Foot at the idler end of a floor chain conveyor. Heights are from the floor.
- Two fork plates, 6 thick and 50 apart inside, butt against it from 98 to 170 high and are welded to it. They hold the idler, whose sprocket turns just behind.
- Two M10 tensioning studs pass through, 45 either side of the middle, at 122.9.
- The chain pulls the idler inward with up to 5 kN, shared by the studs.
- Loaded boards travel over it on the chain, whose top is at 194.
- It is held to a concrete slab by an M12 anchor.
- 120 a year; the floor is often wet.

The part has to stand on the floor, hold the forks and react the studs, and one bent plate does all three. I use 6 mm S235, 116 wide, with an upright 180 high: above the forks' top at 170 and 14 below the passing boards.

Each stud pulls with 2.5 kN, 14 mm outside the fork's outer face. Over the fork's 72 mm of height the plate sees 2,500 × 14/(72 × 6²/6) = 81 MPa.

The toe turns outward by 70, since the sprocket turns over the floor on the inner side. Its 13.5 hole lies on the middle line, so a socket spanner comes straight down between the two studs.

The blank is laser-cut with its holes, 11 for the studs, and bent once to an inner radius of 8. Paint follows once the forks are welded on.

The model, in build123d:

```python
"""End foot."""

from collections import namedtuple
from build123d import *

X, Y, Z = Vector(1, 0, 0), Vector(0, 1, 0), Vector(0, 0, 1)
ORIGIN, CUT = ((0, 0, 0),), Mode.SUBTRACT
Section = namedtuple("Section", "w h wall")  # stock along X has w along Y, along Y w along Z, along Z w along X
Plate = namedtuple("Plate", "x y t")
Pillow = namedtuple("Pillow", "bore height length pitch width foot boss hole ring ring_ends")


def both(size):
    return (-size, size)


CLEAR = {5: 5.5, 6: 6.6, 8: 9, 10: 11, 12: 13.5, 16: 18}
UCP206 = Pillow(30, 42.9, 165, 121, 48, 17, 82, 17, 42, (-16, 22))
END_FOOT, END_TOE, END_BEND = Plate(116, 180, 6), 70, 8
STUD_X = 45
BASE = Section(80, 45, 6)
HEAD_SHAFT_Z = BASE.w + UCP206.height


def at(point=(0, 0, 0), z=Z, x=None):
    """The place whose own Z points along z and whose own X along x (upward, if left out)."""
    return Location(Plane(point, x_dir=x if x is not None else X if abs(z.Z) > 0.9 else Z, z_dir=z))


def outline(points):
    """A polygon, whichever way round its points are given."""
    points = list(points)
    area = sum(a[0] * b[1] - b[0] * a[1] for a, b in zip(points, points[1:] + points[:1]))
    return Face(Wire.make_polygon(points if area > 0 else points[::-1]))


def mirrored(half):
    """The points of an outline that is symmetric about its Y axis, from those on the right."""
    return [*half, *((-x, y) for x, y in reversed(half))]


def boss(d, start, end, way=Z, points=ORIGIN, mode=Mode.ADD):
    with Locations(*(at(Vector(p) + way * ((start + end) / 2), way) for p in points)):
        Cylinder(d / 2, abs(end - start), mode=mode)


def holes(d, points, way=Z, depth=None):
    """Holes from the points along way; without a depth they go right through."""
    boss(d, 0 if depth else -300, depth or 300, way, points, CUT)


def bent_angle(foot, upright, span, t, radius):
    """Plate bent once about X: the foot (x, y) lies on z = 0, the upright (x, z) stands on y = 0."""
    extrude(outline(foot), t)
    extrude(Plane.XZ * outline(upright), t, dir=Y)
    with BuildSketch(Plane.YZ.offset(span[0])) as bend:
        with Locations((radius + t, radius + t)):
            Circle(radius + t)
            Circle(radius, mode=CUT)
        Rectangle(radius + t, radius + t, align=Align.MIN, mode=Mode.INTERSECT)
    extrude(bend.sketch, span[1] - span[0])


half, root = END_FOOT.x / 2, END_FOOT.t + END_BEND
with BuildPart() as foot:
    bent_angle(mirrored([(half, root), (half, END_TOE)]), mirrored([(half, root), (half, END_FOOT.y)]), both(half), END_FOOT.t, END_BEND)
    holes(CLEAR[10], [(x, 0, HEAD_SHAFT_Z) for x in both(STUD_X)], Y)
    holes(CLEAR[12], [(0, END_TOE - 24, 0)])

result = foot.part
```
